- Top of a pool robot's lift-out filter canister. It carries window, carrying handle, release button and basket.
- Datum: pump axis and the shell's ledge, on which it rests; y to the rear, z up.
- Shell recess: 257 mm wide at most, y -172 to 119. The top must continue a ball of R750 whose summit is at z = 42.
- Basket mouth: 208 mm square inside, rim at z = -0.3. No dirt may pass there.
- Window: 2.4 mm thick, up to 202 mm wide, y -93 to 100, welded; it stands 0.8 mm proud of the ball.
- Handle pivots: y = 70, z = 17, near x = ±104; it folds flush. Raised by 57 degrees, it stops with its heel on this part, up to 23 mm behind the pivots; its grip is then 95 mm ahead of them.
- Button: 62 mm wide, pivot at y = -131.8, z = 15.5, sprung. Its two hooks, at x = ±30, pass through this part and grip under the shell's ledge; they swing 10 degrees.
- Two sprung basket catches: pivots along y at x = ±110.5, y = -5, z = -22.
- Pivot pins are 3 mm.
- Lifting load: 50 N, basket full of water.
- Full sun, pool water. 40,000 yearly.

Four moving pieces and a window meet in this part, so it is one ASA moulding, with 2.5 mm walls, that keeps its colour in the sun. A crowned skin, 3.2 mm thick, follows the R750 ball.

A channel sunk in the skin lets the handle lie flush, and a pocket in front takes the button. The window sits on a rebate 1.6 mm below the surface. Underneath, a square rib reaches 6 mm into the basket's mouth. A plain rib, with 0.2 to 0.5 mm play, would miss the brief, which lets no dirt pass: the basket's mesh stops grains of 0.1 mm, and the gap would be two to five times as wide. So the rib's lower 5 mm are stepped 1 mm inward, and a strip of soft closed-cell foam, 5 mm wide and 2 mm thick, is glued round them with its ends butted. The mouth squeezes it to 1.2 to 1.4 mm. Above the step the rib keeps its full width: there the basket's rim can't push the strip up, and the basket can't shift by more than 0.5 mm. The gap on the far side is then 1.4 + 0.5 = 1.9 mm at most, which a new strip still fills; one that has long been squeezed stays thinner, and may not. The strip's push and the pump's suction bow the basket's walls outward, away from the strip; whether fine dirt then passes must be tested, also with the mesh clogged and with a strip that has been squeezed for a season. The strip also grips the basket, which would otherwise drop away once both catches are pressed; how hard it must then be pulled must be tested.

Pin holes are 2.92 mm, so the 3 mm pins hold by their fit. All run along x or y, so slides from four sides can form them. Each handle pin stands in two lugs, 2.8 mm thick at the pin. The raised handle is a lever: 50 N at its grip, 95 mm ahead of the pivots, presses its heel on the channel's floor 23 mm behind them with 50 × 95/23 = 207 N. The four lugs so hold 257 N, and each bears 64/(3 × 2.8) = 7.6 MPa, far under ASA's yield of some 45 MPa. How far the 2.5 mm floor bends between lugs and heel must be tested.

Small saddles hold the three springs in line while their pins are pushed in. Ribs behind the catches stop their swing at 12 degrees.

CAD program (FreeCAD, mm):

```python
"""Lid. The shell's ledge, z = 0 in the brief, lies at z = 168 here."""

import math
import FreeCAD as App
import Part
from FreeCAD import Vector

WALL = 2.5
PIN_TIGHT = 2.92
CROWN_TOP = 210
CROWN_R = 750
LEDGE_Z = 168
LID_PLAN = [(0, -177, 400), (117, -157, 8), (128, -105, 100), (126, -10, 150), (118, 58, 60), (118, 114, 16), (0, 119, 400)]
WINDOW_PLAN = [(0, -95, 400), (101, -84, 6), (101, -20, 150), (86, 58, 60), (85, 93, 30), (0, 101, 300)]
MOAT_PLAN = [(0, -124.5, 400), (140, -110.5), (140, 101.2), (89, 101.2, 2), (89, 58, 60), (104, -20, 150), (104, -87, 8), (0, -98, 400)]
DECK_Z = LEDGE_Z + WALL
LID_TOP = 3.2
REBATE = 1.6
BAIL_Z = 174
BAIL_AT = (70, 185)
BAIL_LUGS = (94.9, 113.1)
BUTTON_HALF, BUTTON_FRONT, BUTTON_REAR, BUTTON_AT, BUTTON_SWING, BUTTON_SPRING_X = 31, -150, -127, (-131.8, 183.5), 10, 15
CATCH_X, CATCH_Y, CATCH_Z, CATCH_SWING = 110.5, -5, 146, 12
SPRING_WIRE = 0.8
SPRING_R = 2.3
SPRING_LEG = 14
SPRING_BACK = SPRING_R + SPRING_WIRE / 2  # from the pin's axis to the faces that the legs press on
BASKET_HALF = 106
BASKET_RIM = 167.7
BASKET_WALL = 2
BASKET_DRAFT = 3
BASKET_CORNER = 12


def lean(draft, height):
    return abs(height) * math.tan(math.radians(draft))


def both(half):
    """A plan that is symmetric about x = 0, from its right half, front to rear."""
    return [*half, *((-x, *rest) for x, *rest in reversed(half) if x)]


def rect(x0, x1, y0, y1, r=0):
    return [(x0, y0, r), (x1, y0, r), (x1, y1, r), (x0, y1, r)]


def ring(points, inset=0, z=0):
    """The outline through corners (x, y, radius) at height z, drawn in by inset."""
    p = [Vector(q[0], q[1], z) for q in points]
    turn = math.copysign(1, sum(a.cross(b).z for a, b in zip(p, p[1:] + p[:1])))
    ways = [(b - a).normalize() for a, b in zip(p, p[1:] + p[:1])]
    inward = [Vector(-w.y, w.x, 0) * turn for w in ways]
    p = [c + (inward[k - 1] + inward[k]) * (inset / (1 + inward[k - 1].dot(inward[k]))) for k, c in enumerate(p)]
    bends = [math.atan2(ways[k - 1].cross(w).z, ways[k - 1].dot(w)) for k, w in enumerate(ways)]
    legs = [max(q[2] - inset * math.copysign(1, b * turn), 0.3) * math.tan(abs(b) / 2) if len(q) > 2 and q[2] else 0 for q, b in zip(points, bends)]
    fits = [min(1, 0.96 * (p[k] - p[k - 1]).Length / max(legs[k - 1] + legs[k], 1e-9)) for k in range(len(p))]
    legs = [leg * min(fits[k], fits[(k + 1) % len(p)]) for k, leg in enumerate(legs)]
    edges = []
    for k, c in enumerate(p):
        after = (k + 1) % len(p)
        a, b, end = c - ways[k - 1] * legs[k], c + ways[k] * legs[k], p[after] - ways[k] * legs[after]
        if legs[k]:
            middle = c + (ways[k] - ways[k - 1]).normalize() * (legs[k] * math.tan(abs(bends[k]) / 4))
            edges.append(Part.Arc(a, middle, b).toShape())
        edges.append(Part.LineSegment(b, end).toShape())
    return Part.Wire(edges)


def Prism(points, z0, z1, draft=1, inset=0, on=None):
    """An outline extruded from z0 to z1, where the draft has drawn it in."""
    foot = ring(points, inset, z0)
    if draft:
        solid = Part.makeLoft([foot, ring(points, inset + lean(draft, z1 - z0), z1)], True, True)
    else:
        solid = Part.Face(foot).extrude(Vector(0, 0, z1 - z0))
    return solid.transformed(on.toMatrix()) if on else solid


def Peg(d, at, z0, z1, on):
    """A pin or cored hole of diameter d from z0 to z1."""
    return Part.makeCylinder(d / 2, abs(z1 - z0), Vector(at[0], at[1], min(z0, z1))).transformed(on.toMatrix())


def dome(under=0):
    ball = Part.makeSphere(CROWN_R - under)
    ball.Placement = App.Placement(Vector(0, 0, CROWN_TOP - CROWN_R), App.Rotation(Vector(0, 1, 0), 90))
    return ball


ALONG_X = App.Placement(Vector(0, 0, 0), App.Rotation(Vector(1, 1, 1), 120))  # x toward the rear, y up, z across
ALONG_Y = App.Placement(Vector(0, 0, 0), App.Rotation(Vector(1, 0, 0), 90))  # x across, y up, z toward the front


def basket_half(z):
    return BASKET_HALF - lean(BASKET_DRAFT, BASKET_RIM - z)


def basket_plan(z):
    half = basket_half(z)
    return rect(-half, half, -half, half, BASKET_CORNER)


def lid_form(inset=0):
    form = Prism(both(LID_PLAN), LEDGE_Z - inset, 215, 1, inset)
    form = form.common(dome(inset * LID_TOP / WALL))
    return form.cut(Prism(both(MOAT_PLAN), DECK_Z - inset, 215, -0.7, -inset))  # the bed of the canister handle


BUTTON_POCKET = rect(-BUTTON_HALF - 0.4, BUTTON_HALF + 0.4, BUTTON_FRONT - 2.6, -110, 5)
SPRING_LEAN = 1.5  # the button's spring follows the draft of the wall that it presses on
SADDLE_R = SPRING_BACK + 0.15
LATCH_REAR = BUTTON_REAR + 4.5
HOOK_STOP = LATCH_REAR + 0.1 + lean(BUTTON_SWING, BUTTON_AT[1] - LEDGE_Z)
CATCH_STOP = CATCH_X + 1.35 + lean(CATCH_SWING, 18.6)


def make_lid():
    mouth = basket_plan(BASKET_RIM)
    room = lid_form(WALL / 2).fuse(Prism(both(LID_PLAN), LEDGE_Z - 1, 150, 0, 3)).removeSplitter()

    ribs = Prism(mouth, BASKET_RIM - 6, 212, -0.55, BASKET_WALL + 0.55)  # sealing rib in the basket's mouth
    ribs = ribs.cut(Prism(mouth, BASKET_RIM - 7, 213, 0.55, BASKET_WALL + 2.9))
    # step for the foam strip, 5 x 2, that is glued round the rib and shuts the mouth
    step = Prism(mouth, BASKET_RIM - 7, BASKET_RIM - 1, 0)
    step = step.cut(Prism(mouth, BASKET_RIM - 8, BASKET_RIM, -0.55, BASKET_WALL + 1.55))
    ribs = ribs.cut(step)
    for side in (1, -1):  # cheeks for the button's pin
        ribs = ribs.fuse(Prism(rect(*sorted((side * (BUTTON_HALF + 0.5), side * (BUTTON_HALF + 4))), -141, -119), 205, 177, 0.6))
    ribs = ribs.common(room)

    lid = lid_form().cut(lid_form(WALL))
    lid = lid.fuse(ribs).removeSplitter()
    lid = lid.cut(Prism(both(WINDOW_PLAN), 190, 215, 0).cut(dome(REBATE)))  # rebate for the window
    lid = lid.cut(Prism(both(WINDOW_PLAN), 190, 215, 0, 5))
    lid = lid.cut(Prism(BUTTON_POCKET, DECK_Z, 215, -0.6))
    for x in (1 - BUTTON_HALF, BUTTON_HALF - 1):
        lid = lid.cut(Prism(rect(x - 1.8, x + 1.8, -135, HOOK_STOP), LEDGE_Z - 1, DECK_Z, 0))

    added = [Prism(rect(BUTTON_SPRING_X - 4, BUTTON_SPRING_X + 4, BUTTON_AT[0] + SPRING_BACK + lean(SPRING_LEAN, SPRING_LEG), -123), LEDGE_Z, DECK_Z, 0)]  # for the spring's leg
    # saddle that holds the button's spring in line for its pin
    saddle = Prism(rect(BUTTON_SPRING_X - 1.6, BUTTON_SPRING_X + 1.6, BUTTON_AT[0] - 5, BUTTON_AT[0] + 4.6), LEDGE_Z, BUTTON_AT[1] + 1, 0.6)
    added.append(saddle.cut(Prism(rect(BUTTON_AT[0] - SADDLE_R, BUTTON_AT[0] + SADDLE_R, BUTTON_AT[1] - SADDLE_R, 195, SADDLE_R), 0, 30, 0, on=ALONG_X)))
    for side in (1, -1):  # hinges, stops and the saddles of the catches' springs
        span = lambda a, b: sorted((side * a, side * b))
        for x in BAIL_LUGS:
            added.append(Prism(rect(*span(x - 1.6, x + 1.6), BAIL_AT[0] - 5, BAIL_AT[0] + 5), DECK_Z - 1, BAIL_AT[1] + 4.5, 0.7))
        added.append(Prism(rect(*span(98, 101), -113.3, -108), DECK_Z - 1, BAIL_Z))
        for y in (CATCH_Y - 20.5, CATCH_Y + 16.8):
            added.append(Prism(rect(*span(CATCH_X - 4.1, CATCH_X + 4.1), y, y + 3.7), LEDGE_Z + 1, CATCH_Z - 3.8, 0.6))
        added.append(Prism(rect(*span(CATCH_STOP - 0.05, CATCH_STOP + 2.3), CATCH_Y - 13, CATCH_Y + 13), LEDGE_Z + 1, CATCH_Z + 8, 0.6))
        added.append(Prism(rect(*span(CATCH_X + SPRING_BACK - 0.08, CATCH_STOP + 1), CATCH_Y - 3.8, CATCH_Y + 3.8), LEDGE_Z + 1, CATCH_Z + 8, 0.6))
        saddle = Prism(rect(*span(BASKET_HALF + 0.2, CATCH_X + 1.2), CATCH_Y - 1.6, CATCH_Y + 1.6), LEDGE_Z + 1, CATCH_Z - 1, 0.55)
        added.append(saddle.cut(Prism(rect(*span(CATCH_X - SADDLE_R, CATCH_X + SADDLE_R), 135, CATCH_Z + SADDLE_R, SADDLE_R), -20, 20, 0, on=ALONG_Y)))
    for shape in added:
        lid = lid.fuse(shape)
    lid = lid.removeSplitter()

    for on, at, d, z0, z1 in lid_pins():
        lid = lid.cut(Peg(d, at, z0, z1, on))
    return lid


def lid_pins():
    """The lid's cross holes: plane, place, diameter, from, to."""
    return [pin for side in (1, -1) for pin in ((ALONG_X, BUTTON_AT, PIN_TIGHT, side * (BUTTON_HALF - 1), side * 50), (ALONG_X, BUTTON_AT, 7, side * 50, side * 135),
            (ALONG_X, BAIL_AT, PIN_TIGHT, side * (BAIL_LUGS[0] - 2.5), side * 135), (ALONG_Y, (side * CATCH_X, CATCH_Z), PIN_TIGHT, -CATCH_Y - 24, -CATCH_Y + 24))]


result = make_lid()
Part.show(result)
```
